A 7.5 kg battery, 165 mm wide, 150 mm long and 183 mm high, needs a seat that stops its foot from sliding on a mobile robot. The seat stands on a 10 mm steel shelf that is part of a welded chassis. From the seat's centre, two M10 castor stems rise 5 mm out of the shelf, 72 mm to each side and 55 mm to the rear. A 5 mm mat of the battery's outline, with an 11 mm hole over each stem, lies between seat and battery. The chassis cheeks are 98 mm to each side. For a change, the battery is lifted and drawn out to the rear; there is 35 mm of free height above it. Allow for jolts of 3 g, or 220 N, in any level direction. The robot works indoors, and 25 are built a year.

A shallow tray with four low walls holds the foot and still lets the battery out. I laser cut it from 2 mm S235 and fold it, since it can then be welded to the steel shelf and coated with the chassis.

The walls stand 18 mm high overall. With the mat in place they overlap the battery by 11 mm, so a small lift frees it. There is 2 mm of play on every side. That equals the inside bend radius, so the mat lies flat. The corners are left open, which needs no corner welds.

A 220 N jolt at the top of a side wall, the shorter kind at 142 mm, bends it to about 37 MPa.

Four 12 mm holes in the floor, on a 90 × 70 mm pattern, are for plug welds, which stay under the mat. Two 11 mm holes clear the castor stems.

CAD program (CadQuery, mm):

```python
"""Battery tray."""

import cadquery as cq

ROCKER_X = 105
ROCKER_T = 25
STEM_ROOM = 11
CASTORS = [(s * x, y) for x, y in ((ROCKER_X + ROCKER_T / 2, 170), (72, -185)) for s in (1, -1)]
SHEET = 2
BEND = 2
BATTERY = (165, 150, 183)
BATTERY_Y = -130
TRAY_RISE, TRAY_RELIEF, PLUG_WELDS, PLUG_WELD_D = 18, 4, (90, 70), 12


def channel(plane, half, rise):
    """The section of a sheet with both edges folded, half wide outside."""
    inside, flat, bend = half - SHEET, half - BEND - SHEET, BEND + SHEET
    return (
        cq.Workplane(plane)
        .moveTo(-half, rise)
        .lineTo(-half, bend)
        .tangentArcPoint((-flat, 0), relative=False)
        .lineTo(flat, 0)
        .tangentArcPoint((half, bend), relative=False)
        .lineTo(half, rise)
        .lineTo(inside, rise)
        .lineTo(inside, bend)
        .tangentArcPoint((flat, SHEET), relative=False)
        .lineTo(-flat, SHEET)
        .tangentArcPoint((-inside, bend), relative=False)
        .lineTo(-inside, rise)
        .close()
    )


x, y = BATTERY[0] / 2, BATTERY[1] / 2
result = (
    channel("XZ", x + BEND + SHEET, TRAY_RISE)
    .extrude(y - TRAY_RELIEF, both=True)
    .union(channel("YZ", y + BEND + SHEET, TRAY_RISE).extrude(x - TRAY_RELIEF, both=True))
    .copyWorkplane(cq.Workplane("XY", origin=(0, 0, SHEET)))
    .rarray(*PLUG_WELDS, 2, 2)
    .hole(PLUG_WELD_D)
    .pushPoints([(x, y - BATTERY_Y) for x, y in CASTORS[2:]])
    .hole(STEM_ROOM)
)
```
